On the right of a wafer dryer, the outlet for a hand-held nitrogen gun plugs into a self-sealing coupling just inside the shroud, and this part holds that coupling and its feed on the polypropylene deck, against an assumed straight outward pull of 100 N on the gun's hose. With x from the machine's middle, y rearward from the shroud's lower front corner and z from the deck's top, the coupling points outward at y = 32, z = 9.5 mm, has a 7 mm long G1/8 thread and stands 21 mm out from its seat, and it must clear the shroud's inner face at x = 171.65 mm, since the shroud slides past it; an elbow with the same thread comes from the opposite side. The deck is 9.53 mm thick and can be reached from below only outside the tub wall at x = 139.5, the front panel's rear lies at y = 19, and a push button leaves 23 mm of height; the place may get wet, the gas is at up to 2.4 bar, and 300 are needed a year.

Coupling and elbow can share one straight thread, so the part is 42 mm of 19.05 mm square bar, sawn, drilled and tapped. Stainless 316L holds the G1/8 thread against a tugging hose and doesn't rust if the deck gets wet.

The thread runs right through. Two 7 mm studs leave 5 mm between them for the gas.

The outer face stands at x = 150 mm, so the coupling ends at 171, 0.65 mm short of the shroud.

Two M4 threads, 12 mm deep, take countersunk screws from under the deck. They lie at x = 145.5, only 4.5 mm from the outer face, because the 9 mm heads must clear the tub wall; 1.5 mm is left. A 100 N tug at 9.5 mm height tips the block about its outer edge and loads the two screws with 100 x 9.5 / 4.5 = 211 N together, which is little for M4. They sit at y = 45 and 58, behind the gas thread, with 6 mm of steel between.

CAD program (CadQuery, mm):

```python
"""Outlet block. Takes the side outlet's coupling and its feed, and the pull of a hose on them.

X here is the brief's y, Y its z, up from the deck, and Z its x, counted outward from the block's inner face at x = 130.95.
"""

import cadquery as cq

G18 = 9.73
BOARD = 9.53
REBATE = 2
SKIRT_Z = 133
DECK_Z = SKIRT_Z + BOARD
RAIL = 19.05
RAIL_FRONT = 23
RAIL_SCREW_H = 11.5
RAIL_FOOT = DECK_Z - REBATE
RAIL_Z = RAIL_FOOT + RAIL_SCREW_H
OUTLET_Y = 32
OUTLET_X, OUTLET_SCREW_X, OUTLET_SCREW_YS, OUTLET_SCREW_DEPTH, OUTLET_BACK = 150, 145.5, (45, 58), 12, 65

OUTLET_SCREWS = [(OUTLET_SCREW_X, y) for y in OUTLET_SCREW_YS]

bar = (
    cq.Workplane("XY", origin=(RAIL_FRONT, 0, 0))
    .box(OUTLET_BACK - RAIL_FRONT, RAIL, RAIL, centered=False)
    .copyWorkplane(cq.Workplane("XY", origin=(0, 0, RAIL)))
    .pushPoints([(OUTLET_Y, RAIL_Z - DECK_Z)])
    .hole(G18)
    .copyWorkplane(cq.Workplane("XZ"))
    .pushPoints([(y, RAIL - OUTLET_X + x) for x, y in OUTLET_SCREWS])
    .hole(4, OUTLET_SCREW_DEPTH)
)

result = bar
```
